- The grip of a push-pull water valve, worked by one hand, often wet.
- Datum: the top of the valve's neck, where the handle lands when the valve is shut. This contact is the end stop.
- The neck is 16 mm across and stands 9 mm above a flat lid, 99 × 21 mm. Fingers must get under the grip with the valve shut.
- A knurled brass M6 insert, 7 mm across and 12.7 mm long, connects it to the rod. The insert's lower face is level with the datum, and the rod reaches 11.5 mm into it.
- Worst pull: 285 N, along the rod.
- Outdoors, in sun and splashes.
- Yearly need: 50,000.

A T-bar lets the fingers pull on both sides of the rod and the palm push on top. I mould it in PVC straight over the brass insert, so nothing is machined or fitted afterwards.

The bar is 73 mm long and 12 mm wide, with an arched top and underside. The underside is 13 mm above the datum at the middle and 8 mm at the tips. With the 9 mm neck, that leaves about 17 mm or more over the lid for fingers.

The bar is 6.5 mm thick at the middle and about 4 mm at the tips. Half the pull, 142 N, acting 13 mm out from the root gives about 1.85 N m. On a section of roughly 12 × 6.3 mm with rounded edges, that is about 25 MPa, half of PVC's yield.

The bar swells to 19.5 mm round the stem. The stem tapers from 14.8 mm to about 14.3 mm, leaves over 3 mm of plastic round the insert, and lands squarely on the neck.

The part in CadQuery (millimetres):

```python
"""Handle."""

from math import sqrt
import cadquery as cq

DRAFT = 1
HANDLE_SPAN, HANDLE_W, HANDLE_H = 73, 12, 19.5
BAR_T, ARCH_R, UNDER_R, BAR_EDGE_R = 6.5, 95, 135, 1.7
UNDER = HANDLE_H - BAR_T
TIP_Z = UNDER - UNDER_R + sqrt(UNDER_R**2 - (HANDLE_SPAN / 2) ** 2)
STEM_D, SWELL_D, SWELL_BLEND = 14.8, 19.5, 6
STEM_BLEND = 2  # under the bar
INSERT_D, INSERT_L = 7, 12.7  # knurled brass, moulded in

# bar that swells round the stem, cut to its arch
outline = (
    cq.Sketch()
    .rect(HANDLE_SPAN, HANDLE_W)
    .circle(SWELL_D / 2)
    .clean()
    .reset()
    .vertices(cq.selectors.BoxSelector((-SWELL_D, -SWELL_D, -1), (SWELL_D, SWELL_D, 1)))
    .fillet(SWELL_BLEND)
    .reset()
    .vertices("<X or >X")
    .fillet(2)
    .reset()
)
arch = (
    cq.Workplane("XZ", origin=(0, SWELL_D, 0))
    .moveTo(0, HANDLE_H - ARCH_R)
    .circle(ARCH_R)
    .extrude(2 * SWELL_D)
)
under = (
    cq.Workplane("XZ", origin=(0, SWELL_D, 0))
    .moveTo(0, UNDER - UNDER_R)
    .circle(UNDER_R)
    .extrude(2 * SWELL_D)
)
handle = (
    cq.Workplane("XY", origin=(0, 0, TIP_Z - 1))
    .placeSketch(outline)
    .extrude(HANDLE_H, taper=DRAFT)
    .intersect(arch.cut(under))
    .faces(">Z")
    .edges()
    .fillet(BAR_EDGE_R)
)

stem = (
    cq.Workplane("XY", origin=(0, 0, UNDER + 1))
    .circle(STEM_D / 2)
    .extrude(-UNDER - 1, taper=DRAFT)
)
reach = STEM_D / 2 + 1
handle = (
    handle.union(stem)
    .edges(
        cq.selectors.BoxSelector(
            (-reach, -reach, UNDER - 1), (reach, reach, UNDER + 0.1), boundingbox=True
        )
    )
    .fillet(STEM_BLEND)
    .faces("<Z")
    .edges()
    .chamfer(0.4)
)

# room of the insert
handle = handle.cut(cq.Workplane("XY").circle(INSERT_D / 2).extrude(INSERT_L))

result = handle
```
